- Holds a box of push-buttons inside the handle loop of a hand-guided tool.
- Datum: the centre of the upright loop, and the plane of its tube.
- Loop: 28 mm steel tube. At 245 mm to one side of centre its upper and lower runs lie 241 mm above and below, where the corners begin to bend.
- Box seats: steel plates 80 x 20 x 6 mm, to be joined to this part. Their backs lie 237 mm to the side. They reach from 52 to 132 mm in front of the loop's plane.
- The seats are 30 and 140 mm above centre. One of the two loops has two more, 80 and 160 mm below, which reach from 27 to 107 mm in front.
- Load: boxes of about 3 kg, and a 150 N slap on a button.
- Hands pass close by, so no sharp edges.
- 120 a year.

Hands work next to this part, so a round bent tube suits it better than a bracket of cut plate. A single U does the job, with an upright run behind the seats and two legs back to the loop.

I bend 16 x 2 mm tube in S235. The upright stands 62 mm in front of the loop's plane and 245 mm to the side, so its surface touches the seats' backs at 237. The legs are 48 mm long and end against the 28 mm tube, where they are welded. They are 480 mm apart, which meets the loop's runs almost on centre.

A bend radius of 24 mm, one and a half diameters, leaves 432 mm of straight tube. The seats need only the part from -170 to +150.

A 150 N slap at mid-span, taken as simply supported, gives 150 x 480 / 4 = 18 N m, or 65 MPa.

The model, in CadQuery:

```python
"""Handle stay. x points forward and y up, with y = 0 at the loop's centre.
x = 0 is the legs' ends, 14 in front of the loop's plane; z = 0 is 245 to the side of its centre."""

import cadquery as cq

HANDLE_D = 28
HANDLE_Y = 92
STAY_D = 16
STAY_WALL = 2
STAY_Y = 30
STAY_H = 480
STAY_R = 24
STAY_LEG = HANDLE_Y - HANDLE_D / 2 - STAY_Y
d = STAY_D
wall = STAY_WALL
leg = STAY_LEG
height = STAY_H
radius = STAY_R

path = (
    cq.Workplane("XY")
    .moveTo(0, -height / 2)
    .lineTo(leg - radius, -height / 2)
    .tangentArcPoint((leg, -height / 2 + radius), relative=False)
    .lineTo(leg, height / 2 - radius)
    .tangentArcPoint((leg - radius, height / 2), relative=False)
    .lineTo(0, height / 2)
)

result = (
    cq.Workplane("YZ", origin=(0, -height / 2, 0))
    .circle(d / 2)
    .circle(d / 2 - wall)
    .sweep(path)
)
```
